The latch of a cabinet door needs something to catch. Take the door's flat inner face as datum, and the level of the catch as zero height.

The latch sits behind a steel post, whose face is 4.5 mm behind the door; an opening in it, 28 wide and 8 high, centred 3 mm farther from the hinge than the bolt and 0.95 mm above zero, lets the piece in. The bolt is 10 mm deep and 8 wide. It rises from below to 7 mm above zero, centred 29 mm behind the door; the latch can be set 1.5 mm in or out from there. A 6 mm sprung pin, in line with the bolt and 0.95 mm above zero, pushes the door open, and should meet the piece 42 mm behind the door.

The door has two M4 threads, 13 and 27 mm above zero, in line with the bolt. Opposite each, the post has an 11 mm hole that clears the screw's head. The hinge axis is 311 mm to one side and 17 mm outward of the datum, so the piece enters on a slight arc. Someone pulling a locked door puts 107 N on it. It gets daily use and disinfectant. Make 800 a year.

I use one bent strip: a leg on the door and a tongue through the post, 18 mm wide. It is laser-cut from 1.9 mm stainless 304, which needs no coating that the bolt would rub off, and tumbled to take off sharp edges.

The tongue is 42 mm long, so its end meets the sprung pin. On the arc its end passes the post about (59² − 21.5²)/(2 × 311) = 4.9 mm farther from the hinge, and the opening leaves 8 mm on that side.

The bolt enters a window of 12 × 10 mm. Its inner edge stands only 0.1 mm from the bolt, so a locked door doesn't rattle. A bend varies by more than that, so the latch is set to each door. The spare 1.9 mm lies on the door's side and lets the door be pressed in as it shuts.

Under 107 N the leg bends at its first screw hole: 107 × 12 = 1,280 Nmm on 8.1 mm³, about 158 MPa, within 304's yield of little over 200. The leg runs to 35 mm, 8 past the upper hole.

The part in build123d (millimetres):

```python
"""Strike. Its tongue passes through the post, and the latch bolt enters its window.
The door's inner face is x = 202, with +x outward; z = 0 is the brief's zero height, and the bolt's middle is y = -25, with the hinge toward -y."""

from build123d import *

TOP = 1289
THIN_T = 1.9
DOOR_X = 202
BOLT_AT = (173, -25)
BOLT_SIZE = (10, 8)
STRIKE_W = 18
STRIKE_TIP = 160
STRIKE_SCREW_Z = (13, 27)
CLEAR = {3: 3.4, 4: 4.5, 5: 5.5, 6: 6.6, 8: 9}


def pins(plane, spots, d, length=4 * TOP):
    """Round bodies through spots of a plane, to both sides of it: what a drill takes away."""
    return [Solid.make_cylinder(d / 2, length, Plane(plane.from_local_coords((*spot, -length / 2)), z_dir=plane.z_dir)) for spot in spots]


def folded(corners, thickness, radius):
    """The section of a bent sheet. corners run along one face, and the metal lies to their left."""
    points = [Vector(*c) for c in corners]
    ways = [(b - a).normalized() for a, b in zip(points, points[1:])]
    lefts = [Vector(-w.Y, w.X) for w in ways]
    mitres = [lefts[0], *((a + b) / (1 + a.dot(b)) for a, b in zip(lefts, lefts[1:])), lefts[-1]]
    backs = [p + m * thickness for p, m in zip(points, mitres)]
    with BuildSketch() as section:
        Polygon(*points, *backs[::-1], align=None)
        for k in range(1, len(points) - 1):
            inner, outer = (backs[k], points[k]) if ways[k - 1].cross(ways[k]).Z > 0 else (points[k], backs[k])
            fillet(section.vertices().sort_by_distance(inner)[0], radius)
            fillet(section.vertices().sort_by_distance(outer)[0], radius + thickness)
    return section.sketch


def bent(plane, corners, thickness, start, end, radius=None):
    """That section on a plane, drawn out from start to end along its normal."""
    with BuildPart() as sheet:
        extrude(plane.offset(start) * folded(corners, thickness, radius or thickness), amount=end - start, dir=plane.z_dir)
    return sheet.part


SECTION = Plane.XZ  # x to the right, z up, drawn out toward -y

(x, y), (bolt_x, bolt_y) = BOLT_AT, BOLT_SIZE
with BuildPart() as strike:
    add(bent(SECTION, [(STRIKE_TIP, 0), (DOOR_X, 0), (DOOR_X, STRIKE_SCREW_Z[-1] + 8)], THIN_T, -y - STRIKE_W / 2, -y + STRIKE_W / 2))
    with BuildSketch():
        with Locations((x - bolt_x / 2 - 0.1, y)):
            RectangleRounded(bolt_x + 2, bolt_y + 2, 0.8, align=(Align.MIN, Align.CENTER))
    extrude(amount=THIN_T, mode=Mode.SUBTRACT)
    add(pins(Plane.YZ, [(y, z) for z in STRIKE_SCREW_Z], CLEAR[4]), mode=Mode.SUBTRACT)

result = strike.part
```
